- Main body of a pipe crawler; it carries everything and keeps the drive dry. x forward, y left, z up, zero on the floor under the middle axle.
- Six axle cartridges: 33 mm spigots, 9.5 deep, in flanks at y ±33.5, at x -80, 0 and 80, z 35.
- Idler gears: 54 across, at x ±40, z 44, between y 18.5 and 23.5 on both sides.
- Motors and a bearing block hang from a face at z 53.5; the motors reach x ±97.
- Circuit boards rest at z 61, on M3 at x -12 and 54, y ±7.
- Sealed covers at z 16 and z 75.5 (upper one x -51 to 92); sealed end blocks at x ±104, 67 wide, deck at z 84.
- Handle pivots: M5 at x 52.5, z 68.
- Other hole patterns follow this part.
- 1 bar inside, sewage outside, 490 N pull on the tail.
- 200 a year.

Everything here must line up with everything else and hold gas, so one block carries it all. At 200 a year I mill it from 6061. A casting would still need every seat and sealing face cut.

A web from z 53.5 to 59.5 divides the block. The motors and bearing block hang below it and the boards stand on bosses above. Their screw holes pass right through the web, which is harmless because both sides are inside the seals.

The idlers reach z 71, above the web, so four 13 mm slots rise to 72.5 for them. The bay is 49 mm wide and leaves 9 mm flanks. The M3 threads there are 6.3 mm deep and stay blind, so no screw hole leaks. Windows in both end walls pass the leads.

The block is nickel-plated against sewage, and the cartridge bores are cut 0.06 mm oversize to allow for it. The six dowel holes in the web are cut at their final 3.03 mm: plating would close them to 2.97 mm, too tight for the 3 mm dowels that place the motors and the bearing block. So I have these holes, and all threads, plugged before the block is plated. Bare dowel holes are harmless inside the seals; screws that get wet go in with a sealing compound, which keeps water out of the bare threads. Bay corners have a 5.5 mm radius for a stout cutter.

The part in CadQuery (millimetres):

```python
"""Hull."""

import cadquery as cq

SIDES = (-1, 1)
PITCHES = {1.6: 0.35, 2: 0.4, 2.5: 0.45, 3: 0.5, 4: 0.7, 5: 0.8}
CLEAR = {1.6: 1.8, 2: 2.4, 2.5: 2.9, 3: 3.4, 4: 4.5, 5: 5.5}
HEAD_ROOM = 6  # counterbore or groove for an M3 cap screw
THREAD_DEEP = 7
THREAD_SHORT = 6.3
PIVOT_THREAD = 6.2
SLIP = 0.03
PLATING = 0.06  # on the diameter: the body's seats are plated too, and are cut that much oversize; the web's underside is masked, and its dowel holes and all threads are plugged
WHEEL_D, WHEEL_PITCH = 70, 80
AXLE_Z = WHEEL_D / 2
AXLES_X = (-WHEEL_PITCH, 0, WHEEL_PITCH)
HALF_W, HULL_END = 33.5, 104
SEAM_Z = 16
LID_Z = 75.5
DECK_Z = 84
BEVEL = 10
DECK_BLEND = 8
FLANK_BLEND = 5
SEAM_BEVEL = 0.4
BAY_END, BAY_W, BAY_R, WEB_Z, WEB_TOP = 98.5, 24.5, 5.5, 53.5, 59.5  # gear bay and the web over it
LANE_X, LANE_W, LANE_TOP = (8, 72), 13, 72.5  # slots for the idlers
REAR_ROOM_X, ROOM_TOP, ROOM_R = (-94, -38), 65, 6.5  # cable room
HATCH_X, HATCH_W = (-41.5, 82.5), 21  # opening under the top cover
WINDOW_W, FRONT_WINDOW, REAR_WINDOW = 19, (80, 37), (-93, 30)  # cable windows in the end walls: inner x, sill z
LID_X = (-51, 92)
LID_SCREWS_X, LID_SCREW_Y = (-47.5, 1, 47.5, 88.5), 27
LID_SCREWS = [(x, s * LID_SCREW_Y) for s in SIDES for x in LID_SCREWS_X] + [(LID_SCREWS_X[0], 0), (LID_SCREWS_X[-1], 0)]
EDGE_SCREW_Y = 30
BELLY_SCREWS = [(x, s * EDGE_SCREW_Y) for s in SIDES for x in (-99, -57, -21, 44, 99)]
HOUSING_SEAT = 11
LEAD_IN = 0.5
MOUNT_SEAT = 3.2
POSTS_X, POST_Y, POST_D, BOARD_Z = (-12, 54), 7, 7, 61  # bosses under the boards
BOARD_POSTS = [(x, s * POST_Y) for x in POSTS_X for s in SIDES]
TOP_SCREW_Z = 80.5
SIDE_SCREWS = [(s * EDGE_SCREW_Y, z) for s in SIDES for z in (49, 68.5)]
NOSE_SCREWS = SIDE_SCREWS + [(s * 11.5, TOP_SCREW_Z) for s in SIDES]
TAIL_GROOVES = SIDE_SCREWS + [(y, TOP_SCREW_Z) for y in (-23, 0, 23)]
TAIL_LOW_SCREWS = [(s * 26.5, 27.5) for s in SIDES]
TAIL_SCREWS = TAIL_GROOVES + TAIL_LOW_SCREWS
MOUNT_SCREWS, MOUNT_DOWELS, DOWEL_D = [(23.5, 7.5), (33, -7.5)], [(23.5, -7.5), (33, 7.5)], 3
BLOCK_SCREWS, BLOCK_DOWELS = [(4 * s, 6 * s) for s in SIDES], [(4 * s, -6 * s) for s in SIDES]
HOUSING_D = 33
HOUSING_PCD = 38.5
HOUSING_SCREWS = [(s * HOUSING_PCD / 2, 0) for s in SIDES]
PIVOT_X = 52.5
PIVOT_Z = 68


def drilled(face, into, points, d, depth):
    """Holes from the face's workplane; into is the side of it (1 or -1) on which the material lies."""
    return face.pushPoints(points).circle(d / 2).extrude(into * depth)


def tapped(face, into, points, d, depth):
    """Blind threads, drilled 1.6 pitches deeper."""
    return drilled(face, into, points, d, depth).union(
        drilled(face, into, points, d - PITCHES[d], depth + 1.6 * PITCHES[d])
    )


def pocket(xs, ys, r, low, high):
    """A rectangle with rounded corners, extruded between two levels."""
    block = (
        cq.Workplane("XY", origin=(sum(xs) / 2, sum(ys) / 2, low))
        .rect(xs[1] - xs[0], ys[1] - ys[0])
        .extrude(high - low)
    )
    return block.edges("|Z").fillet(r) if r else block


BAY = ((-BAY_END, BAY_END), (-BAY_W, BAY_W), BAY_R)
HATCH = (HATCH_X, (-HATCH_W, HATCH_W), BAY_R)
REAR_ROOM = (REAR_ROOM_X, (-BAY_W, BAY_W), ROOM_R)
LANES = [(e * sum(LANE_X) / 2, s * (BAY_W - LANE_W / 2)) for e in SIDES for s in SIDES]
both_ends = lambda points: points + [(-x, -y) for x, y in points]
AXLES = [(x, AXLE_Z) for x in AXLES_X]
FLANGE_SCREWS = [(x + u, AXLE_Z + v) for x in AXLES_X for u, v in HOUSING_SCREWS]
WEB_SCREWS, WEB_DOWELS = both_ends(MOUNT_SCREWS) + BLOCK_SCREWS, both_ends(MOUNT_DOWELS) + BLOCK_DOWELS


def body(bottom, start, end):
    """Hull, top cover and end blocks share one section, in (y, z)."""
    half = [(HALF_W, bottom), (HALF_W, DECK_Z - BEVEL), (HALF_W - BEVEL, DECK_Z)]
    return (
        cq.Workplane("YZ", origin=(start, 0, 0))
        .polyline(half + [(-y, z) for y, z in half[::-1]])
        .close()
        .extrude(end - start)
        .edges("|X and (<Y or >Y) and (not <Z)")
        .fillet(FLANK_BLEND)
        .edges("|X and >Z")
        .fillet(DECK_BLEND)
    )


def end_window(sill, start, end):
    return (
        cq.Workplane("YZ", origin=(start, 0, (sill + ROOM_TOP) / 2))
        .rect(2 * WINDOW_W, ROOM_TOP - sill)
        .extrude(end - start)
        .edges("|X")
        .fillet(ROOM_R)
    )


hull = body(SEAM_Z, -HULL_END, HULL_END)
hull = hull.faces("<X or >X").edges("not <Z").chamfer(SEAM_BEVEL)

posts = cq.Workplane("XY", origin=(0, 0, WEB_TOP)).pushPoints(BOARD_POSTS).circle(POST_D / 2).extrude(BOARD_Z - WEB_TOP)
lanes = cq.Workplane("XY", origin=(0, 0, WEB_Z)).pushPoints(LANES).slot2D(LANE_X[1] - LANE_X[0], LANE_W).extrude(LANE_TOP - WEB_Z)
hull = (
    hull.cut(pocket(LID_X, (-HALF_W, HALF_W), 0, LID_Z, DECK_Z))
    .cut(pocket(*HATCH, WEB_TOP, BOARD_Z).cut(posts))
    .cut(pocket(*HATCH, BOARD_Z, LID_Z))
    .cut(pocket(*BAY, SEAM_Z, WEB_Z))
    .cut(pocket(*REAR_ROOM, WEB_Z, ROOM_TOP))
    .cut(lanes)
    .cut(end_window(FRONT_WINDOW[1], FRONT_WINDOW[0], HULL_END))
    .cut(end_window(REAR_WINDOW[1], -HULL_END, REAR_WINDOW[0]))
)

# axle housings, with a lead-in at the mouth
flanks = {side: cq.Workplane("XZ", origin=(0, side * HALF_W, 0)) for side in SIDES}
for side, flank in flanks.items():
    hull = hull.cut(drilled(flank, side, AXLES, HOUSING_D + PLATING, HOUSING_SEAT))
hull = hull.faces("<Y or >Y").edges("%CIRCLE").chamfer(LEAD_IN)
for side, flank in flanks.items():
    hull = hull.cut(tapped(flank, side, FLANGE_SCREWS, 3, THREAD_SHORT))
    hull = hull.cut(tapped(flank, side, [(PIVOT_X, PIVOT_Z)], 5, PIVOT_THREAD))

lid_seat = cq.Workplane("XY", origin=(0, 0, LID_Z))
seam = cq.Workplane("XY", origin=(0, 0, SEAM_Z))
nose = cq.Workplane("YZ", origin=(HULL_END, 0, 0))
tail = cq.Workplane("YZ", origin=(-HULL_END, 0, 0))
boards = cq.Workplane("XY", origin=(0, 0, BOARD_Z))
web = cq.Workplane("XY", origin=(0, 0, WEB_TOP))
hull = (
    hull.cut(tapped(lid_seat, -1, LID_SCREWS, 3, THREAD_DEEP))
    .cut(tapped(seam, 1, BELLY_SCREWS, 3, THREAD_DEEP))
    .cut(tapped(nose, -1, NOSE_SCREWS, 3, THREAD_SHORT))
    .cut(tapped(tail, 1, TAIL_SCREWS, 3, THREAD_SHORT))
    .cut(drilled(boards, -1, BOARD_POSTS, 3, BOARD_Z - WEB_Z))
    .cut(drilled(web, -1, WEB_DOWELS, DOWEL_D + SLIP, WEB_TOP - WEB_Z))
    .cut(drilled(web, -1, WEB_SCREWS, CLEAR[3], WEB_TOP - WEB_Z))
    .cut(drilled(web, -1, WEB_SCREWS, HEAD_ROOM, MOUNT_SEAT))
)

result = hull
```
